A gear motor moves a plate sideways by 42 mm to choose a branch of the rail. Design the gear on its shaft; we build 800 a year.

Heights are from the motor's face. The shaft is 8 mm across and ends at 20 mm; from 5 mm upward it has a flat 0.5 mm deep. The bronze rack is module 0.8 with a 20° pressure angle. It lies between 13 and 21 mm, and its pitch line runs 18 mm from the shaft's axis. Its tooth gaps are 0.12 mm wider than half the pitch, for backlash. Under the rack, below 13 mm, the edge of the sliding plate passes at about the same distance; in mid travel a recess in this edge leaves 19.3 mm from the axis. The motor's bracket fills the space up to 6 mm, and a sheet on it reaches up to 8 mm, with its edge 9 mm from the axis. A fixed plate, to which the bracket is screwed from below, begins at 22 mm.

The rack needs 60 N as a rule and 130 N at most, at 200 mm/s, in both directions. The gear has clean room grease and must be replaceable.

The pitch radius of 18 mm and module 0.8 give 2 × 18 / 0.8 = 45 teeth. The blank is turned from 303 stainless and the teeth are hobbed; steel on a bronze rack is a sound greased pair.

The sliding plate decides the shape. Teeth reach 18.8 mm from the axis, so they must stay above the plate. They are 7.5 mm wide and fill the rack's height but for 0.5 mm left over the plate. Below them a hub of 16 mm diameter and 7 mm length passes well clear of its edge. The whole gear is 14.5 mm long and fits between bracket and fixed plate.

An M4 set screw through the hub bears on the shaft's flat. It carries 130 N × 18 mm = 2.3 N·m at most, and the gear comes off when it is loosened. As the fixed plate is only 1 mm above the gear, bracket, motor and gear are first taken down together. The sliding plate must then stand in mid travel, where its recess clears the teeth by 0.5 mm.

At 130 N the tooth root sees 130 / (7.5 × 0.8 × 0.40) = 54 MPa, with 0.40 as the form factor for 45 teeth.

The model, in build123d:

```python
"""Pinion. Origin on the shaft's axis, at the hub's lower end, which sits 6.5 mm above the motor's face."""

import math
from build123d import *

X = Vector(1, 0, 0)
BASE = (Align.CENTER, Align.CENTER, Align.MIN)
MODULE = 0.8
PINION_TEETH = 45
PINION_R = MODULE * PINION_TEETH / 2
PINION_HUB = 7
PINION_HUB_D = 16
PINION_BORE = 8
GEAR_W = 7.5


def outline(corners):
    """A face through corners (x, y) or (x, y, radius)."""
    points = [c[:2] for c in corners]
    if sum(a[0] * b[1] - b[0] * a[1] for a, b in zip(points, points[1:] + points[:1])) < 0:
        points.reverse()
    face = Face(Wire.make_polygon(points))
    for c in corners:
        if len(c) > 2:
            face = face.fillet_2d(c[2], [face.vertices().sort_by_distance((*c[:2], 0))[0]])
    return face


def profile(corners):
    """The half section (radius, height) of a round piece."""
    return Plane.XZ * outline(corners)


def holes(points, way, d, depth):
    with Locations(*(Plane(p, z_dir=way) for p in points)):
        Cylinder(d / 2, depth, align=BASE, mode=Mode.SUBTRACT)


def make_pinion_blank():
    bore, hub, tip, top = PINION_BORE / 2, PINION_HUB_D / 2, PINION_R + MODULE, PINION_HUB + GEAR_W
    with BuildPart() as part:
        revolve(profile([(bore, 0.4), (bore + 0.4, 0), (hub - 0.4, 0), (hub, 0.4), (hub, PINION_HUB), (tip, PINION_HUB), (tip, top), (bore, top)]))
    return part.part


base, root, tip = PINION_R * math.cos(math.radians(20)), PINION_R - 1.25 * MODULE, PINION_R + 1.25 * MODULE
involute = lambda r: math.tan(math.acos(base / r)) - math.acos(base / r)
radii, step = [root + (tip - root) * k / 3 for k in range(4)], 2 * math.pi / PINION_TEETH

def flank(k, side):
    angles = [k * step + side * (step / 4 + involute(PINION_R) - involute(r)) for r in radii]
    return [(r * math.cos(a), r * math.sin(a)) for r, a in zip(radii, angles)]

with BuildPart() as part:
    add(make_pinion_blank())
    with BuildSketch():
        with BuildLine():
            for k in range(PINION_TEETH):
                rise, fall = flank(k, -1), flank(k, 1)
                Spline(*rise)
                RadiusArc(rise[-1], fall[-1], -tip)
                Spline(*fall)
                RadiusArc(fall[0], flank(k + 1, -1)[0], -root)
        make_face()
    extrude(amount=PINION_HUB + GEAR_W, mode=Mode.INTERSECT)
    holes([(0, 0, PINION_HUB / 2)], -X, 4, PINION_HUB_D / 2)

result = part.part
```
